This lid closes the greased gear room in the root joint of a prosthetic digit, and carries one end of the joint.

Datum: joint axis along Y, zero in the housing's mid-plane; X to the fingertip, Z to the back of the hand.
- Housing: seat at Y 3.05, 8.72 mm in radius, round a gear room of 8.3 mm radius. Tapped M1.6 at X -10.8, Z 2.
- Hub: 5.97 mm journal through the lid, collar at Y 1.8. It presses sideways with up to 320 N when a bag hangs on the fingers.
- Worm wheel on the hub: 16.2 mm across, near face at Y 2.2, bore 9 mm.
- Worm: 8.2 mm across, along X at Z 10.7.
- In fingers, a steel rod, Y 3.7 to 5.2, pivots at X 4.85, Z 2.8. It pulls 215 N, and 690 N in an overload.
- A finger's cheek turns past at Y 5.4, within 8.5 mm of the axis, and the steel cap set in it at Y 5.3, within 5.5 mm.
- One design for all digits; 1,000 a year.

The lid must be a cover, a bearing and a pivot, with 2.25 mm between its seat and the finger's cap. In phosphor bronze one milled piece does all three, with no bush to press in.

The hub runs in a 6 mm bore. A boss reaches in to Y 1.85, which leaves 1.5 mm of bearing length behind the lead-in: 320 / (6 x 1.5) = 36 MPa, as a standing load.

The rod's pin is milled in one with the lid, 2.8 mm thick, and ends at Y 5.2, so the passing cheek keeps the rod on. The face round it is cut down to Y 3.65, 0.05 mm from the rod. With the rod's middle 0.8 mm out, 690 N bends the pin to 690 x 0.8 / 2.16 = 256 MPa; the bronze yields at about 450.

The spigot has a flat at Z 7, and above Z 7.6 the inside is cut back to Y 3.7. Both clear the worm. An ear takes the M1.6 screw.

The part in OpenSCAD (millimetres):

```openscad
// Gear lid. Bronze: it is the hub's second bearing, and carries the rod's pin.

$fn = 96;
eps = 0.01;

LEAD_IN = 0.3;
KNUCKLE_BUSH = [6, 8];
KNUCKLE_BUSH_Y = 1.85;
GEAR_ROOM_R = 8.3;
GEAR_ROOM_FLOOR = -2.4;
LID_R = 8.7;
LID_SEAT = 3.05;
LID_FACE = 4.15;
LID_FLAT = 7;  // the flat of its spigot clears the worm
LID_EAR = [-10.8, 2];
LID_EAR_R = 2.2;
LID_PLAY = 0.02;
LID_STEP = [3.7, 7.6];  // inside, the lid is cut back to this Y above this Z, for the worm
BASE_PIN_D = 2.8;
BASE_PIN_END = 5.2;
ROD_RELIEF = [-3.5, 6.5];
RELIEF_FACE = 3.65;
ROD_BASE = [5.6, 30];
CORNER_R = 1.6;

function polar(radius, angle) = [radius * cos(angle), radius * sin(angle)];

// The plane of the side view (X, Z) at that Y; it extrudes toward -Y.
module side(y) {
    translate([0, y, 0]) rotate([90, 0, 0]) children();
}

// A round bar along Y, at a point of the side view.
module rod(d, start, end, at = [0, 0]) {
    side(end) translate(at) cylinder(d = d, h = end - start);
}

// The chamfer at the mouth of a bore, opening toward -Y.
module lead_in(d, y) {
    side(y + LEAD_IN)
        translate([0, 0, -LEAD_IN])
            cylinder(r1 = d / 2 - LEAD_IN, r2 = d / 2 + LEAD_IN + eps, h = 2 * LEAD_IN + eps);
}

module lid_outline() {
    offset(r = -1.6) offset(delta = 1.6) {
        circle(LID_R);
        hull() {
            circle(LID_EAR_R);
            translate(LID_EAR) circle(LID_EAR_R);
        }
    }
}

// A disc with one flat, chamfered around its inner face.
module spigot() {
    r = GEAR_ROOM_R - LID_PLAY;
    h = LID_SEAT + GEAR_ROOM_FLOOR + eps;
    c = LEAD_IN / 2;
    side(LID_SEAT + eps) intersection() {
        rotate_extrude()
            polygon([[0, 0], [r, 0], [r, h - c], [r - c, h], [0, h]]);
        rotate([90, 0, 90])
            linear_extrude(2 * LID_R, center = true)
                polygon([[-LID_R, -1], [LID_FLAT, -1], [LID_FLAT, h - c],
                         [LID_FLAT - c - 1, h + 1], [-LID_R, h + 1]]);
    }
}

module rod_relief() {
    size = 3 * LID_R;
    side(LID_FACE + eps)
        linear_extrude(LID_FACE - RELIEF_FACE + eps)
            translate([ROD_RELIEF[0], ROD_RELIEF[1] - size])
                offset(r = CORNER_R) offset(delta = -CORNER_R)
                    square(size);
}

union() {
    difference() {
        union() {
            side(LID_FACE) linear_extrude(LID_FACE - LID_SEAT) lid_outline();
            spigot();
            rod(KNUCKLE_BUSH[1], KNUCKLE_BUSH_Y, LID_SEAT + eps);
        }
        rod(KNUCKLE_BUSH[0], 0, LID_FACE + eps);
        lead_in(KNUCKLE_BUSH[0], KNUCKLE_BUSH_Y);
        translate([-LID_R, 0, LID_STEP[1]])
            cube([2 * LID_R, LID_STEP[0], LID_R + 1 - LID_STEP[1]]);
        rod_relief();
        rod(1.8, 0, LID_FACE + eps, LID_EAR);
    }
    rod(BASE_PIN_D, RELIEF_FACE - 0.1, BASE_PIN_END, polar(ROD_BASE[0], ROD_BASE[1]));
}
```
